The roller of a small caster turns on this part, which also ties the fork's two legs together.

Interfaces, along the axle from the outer face of one leg:
- legs of 1 mm steel sheet, outer faces at 0 and 18.2 mm, each with a 4.15 mm hole;
- between them a plastic roller with a hub 15.2 mm long and a plain bore of 4.3 mm at its narrowest.

The roller carries 6 N and turns at up to 400 rpm. It must stay free after assembly, so the legs may not be squeezed together onto the hub; there is 0.5 mm on each side. The part is fitted once and never removed. Production is 20,000 a year.

A permanent axle through two thin legs is a rivet. The danger is the setting force: only 0.5 mm separates each leg from the hub. The tail is therefore hollow, 3 mm outside and 2 mm inside, and its thin wall is rolled outward over the far leg to 5 mm. That takes far less force than upsetting a solid end, but still 1 kN or more, and a leg gives 0.5 mm under less than 100 N.

A plain shank would have nothing to stop the far leg, so the roll could push that leg through the whole 1 mm of play and clamp the roller. The axle therefore has a shoulder at 17.2 mm, against the far leg's inner face: it is 4 mm thick up to there, and the 3 mm tail begins beyond. With the head on an anvil, the force runs from the leg through the shank to the head, and the hub keeps its 0.5 mm on each side. The shoulder bears on 4.8 mm² of the leg, while the tail's wall has only 3.9 mm², so the tail gives way first.

The shoulder would slip through a 4.15 mm hole. The fork's designer is asked to reduce the far leg's hole to 3.15 mm; the near leg's stays as it is.

The shank is 4 mm thick, with 0.3 mm of clearance in the roller; shank and tail each have 0.15 mm in their own leg. With all 6 N at mid-span the bending moment is 6 x 17.2 / 4 = 26 N mm, or about 4 MPa, and the shank sags by less than 0.001 mm, so neither strength nor stiffness is an issue. The hollow reaches only through the far leg's thickness, and the roller runs on solid metal.

The other end has a domed head, 7.5 mm across and 1.7 mm high. Cold heading from C10C wire forms head, shoulder and hollow in three blows without chips. The tail keeps only 3.9 of the wire's 12.6 mm², which hardens it, so the axles are then annealed to make it soft enough to roll.

The part in build123d (millimetres):

```python
"""Roller axle. A half-hollow rivet as set: z = 0 is the face under the head, and the tail is rolled over the far leg."""

from build123d import *

STEEL_T = 1
FORK_W = 18.2
AXLE_D, AXLE_HEAD_D, AXLE_HEAD_T, AXLE_CURL_D, AXLE_CURL_T, AXLE_HOLLOW_D = 4, 7.5, 1.7, 5, 0.8, 2
AXLE_TAIL_D = 3  # the shoulder at its root stops the far leg while the tail is rolled

with BuildPart() as axle:
    with BuildSketch(Plane.XZ) as section:
        with BuildLine():
            Polyline((AXLE_HEAD_D / 2, -0.5), (AXLE_HEAD_D / 2, 0), (AXLE_D / 2, 0), (AXLE_D / 2, FORK_W - STEEL_T),
                     (AXLE_TAIL_D / 2, FORK_W - STEEL_T), (AXLE_TAIL_D / 2, FORK_W), (AXLE_CURL_D / 2, FORK_W))
            ThreePointArc((AXLE_CURL_D / 2, FORK_W), ((AXLE_CURL_D + AXLE_HOLLOW_D) / 4, FORK_W + AXLE_CURL_T), (AXLE_HOLLOW_D / 2, FORK_W))
            Polyline((AXLE_HOLLOW_D / 2, FORK_W), (AXLE_HOLLOW_D / 2, FORK_W - STEEL_T), (0, FORK_W - STEEL_T), (0, -AXLE_HEAD_T))
            TangentArc((0, -AXLE_HEAD_T), (AXLE_HEAD_D / 2, -0.5), tangent=(1, 0))
        make_face()
    revolve(axis=Axis.Z)

result = axle.part
```
